- Needed: an upright carrier for the throttle servo and ignition unit ahead of a UAV's firewall, 60 a year. It must draw out rearwards together with the firewall.
- Datum: the firewall's inner face and the crankshaft's axis; x forward, z up, y = 0 at the centre.
- Servo: case 40.4 x 20 mm, screw holes 49.5 x 10 mm. Its shaft lies across the aircraft at x = 75, z = 38. Its arm, 25 mm long and upright at mid-throttle, works 18.5 mm to starboard, 15.5 mm from the face under its ears. Stalled, it pushes with 80 N.
- Ignition unit: 64 x 46 x 22 mm, 160 g, two screws 74 mm apart.
- Rear joint: a metal block on the firewall, whose flank lies 3 mm to port of the centre, with two M4 threads at x = 16, z = ±9.
- Front support: a 6 mm frame whose rear face is at x = 274; it may be slotted.
- Way out: an opening 116 mm wide, from z = -65 to +60 at the centre. From 12 to 32 mm to starboard a notch takes it up to z = +73, for the servo's arm.

The arm's plane and the servo's height put the mounting face 3 mm from the centre, so a 6 mm plate on the centre line fits exactly. The loads are small, and laser-cut plywood holds the tapping screws directly in 2 mm pilot holes.

The plate is 272 mm long and 94 mm high, from z = -37 to +57, so it passes the opening with 3 mm to spare above. Servo on one face and ignition on the other keep within its width. The upright arm with its ball link, 5.5 mm in radius, reaches z = 38 + 25 + 5.5 = 68.5, so it needs the notch and passes it with 4.5 mm to spare.

At the rear, two 4.5 mm holes take the block's screws. At the front I want support without a fastener nobody can reach. A tongue 30 mm high, with tapered corners, plugs into a slot in the frame and slides out again when the firewall is drawn back. The plate itself stops 1 mm short of the frame.

The servo's cut-out has 0.25 mm all round and a notch for its lead. Two further openings lighten the plate.

The part in FreeCAD (millimetres):

```python
"""Engine web. Carries the throttle servo and the ignition, and comes out with the firewall; its nose rests in the rear wing frame.

Drawn flat: x is forward, y is the brief's z, and z points to starboard from the centre line.
The firewall's inner face lies at x = -505, the crankshaft's axis at y = 437."""

import FreeCAD as App
import Part
from FreeCAD import Vector

PLY_THICK = 6
SERVO_L = 40.4
SERVO_W = 20
SERVO_AXIS = 10.1
SERVO_HOLES = [(x, y) for x in (-24.75, 24.75) for y in (-5, 5)]  # standard servo, 49.5 x 10
POD_TAIL = -505
WING_REAR_X = -228
TAB = 30
WEB_Z = (400, 494)
SHAFT_Z = 437
THROTTLE_Z = 38
THROTTLE_SERVO_X = -430


def window(length, width, x, y, radius):
    dx, dy = length / 2 - radius, width / 2 - radius
    centres = [(x + dx, y + dy), (x - dx, y + dy), (x - dx, y - dy), (x + dx, y - dy)]
    arcs = [Part.makeCircle(radius, Vector(cx, cy, 0), Vector(0, 0, 1), 90 * i, 90 * i + 90)
            for i, (cx, cy) in enumerate(centres)]
    edges = []
    for i, arc in enumerate(arcs):
        following = arcs[(i + 1) % 4]
        edges += [arc, Part.makeLine(arc.valueAt(arc.LastParameter), following.valueAt(following.FirstParameter))]
    return Part.Face(Part.Wire(edges))


def disc(d, x, y):
    return Part.Face(Part.Wire(Part.makeCircle(d / 2, Vector(x, y, 0))))


def plate(outline, thickness, holes=()):
    """A flat piece about its middle plane."""
    def thicken(face):
        return face.translated(Vector(0, 0, -thickness / 2)).extrude(Vector(0, 0, thickness))

    part = thicken(outline[0])
    for face in outline[1:]:
        part = part.fuse(thicken(face))
    part = part.removeSplitter()
    for hole in holes:
        part = part.cut(thicken(hole))
    return part.removeSplitter()


WEB_TAB_Z = 440
IGNITION_X, IGNITION = -325, (64, 46, 22)
WEB_SCREWS = [(POD_TAIL + 16, SHAFT_Z + z) for z in (-9, 9)]


def opening(y0, y1, z0, z1, radius=12):
    return window(y1 - y0, z1 - z0, (y0 + y1) / 2, (z0 + z1) / 2, radius)


def servo_seat(place):
    """About a servo's output, with a notch for its lead."""
    seat = [window(SERVO_L + 0.5, SERVO_W + 0.5, -SERVO_AXIS, 0, 0.5),
            window(8, 4.2, -SERVO_AXIS - SERVO_L / 2, 0, 1.5),
            *(disc(2, u - SERVO_AXIS, v) for u, v in SERVO_HOLES)]
    return [face.transformed(place.toMatrix()) for face in seat]


front, tip = WING_REAR_X - PLY_THICK / 2 - 1, WING_REAR_X + PLY_THICK
tab = [(front, -TAB / 2), (tip - 4, -TAB / 2), (tip, 3 - TAB / 2), (tip, TAB / 2 - 3),
       (tip - 4, TAB / 2), (front, TAB / 2), (front, -TAB / 2)]
outline = [opening(POD_TAIL + 1, front, *WEB_Z, 4),
           Part.Face(Part.makePolygon([Vector(x, WEB_TAB_Z + y, 0) for x, y in tab]))]
servo_place = App.Placement(Vector(THROTTLE_SERVO_X, SHAFT_Z + THROTTLE_Z, 0), App.Rotation(Vector(0, 0, 1), 180))
holes = [*servo_seat(servo_place),
         *(disc(2, IGNITION_X + v * (IGNITION[0] / 2 + 5), WEB_TAB_Z) for v in (-1, 1)),
         *(disc(4.5, *at) for at in WEB_SCREWS),
         opening(-468, -380, 414, 450), opening(-272, -244, 414, 480)]

result = plate(outline, PLY_THICK, holes)
Part.show(result)
```
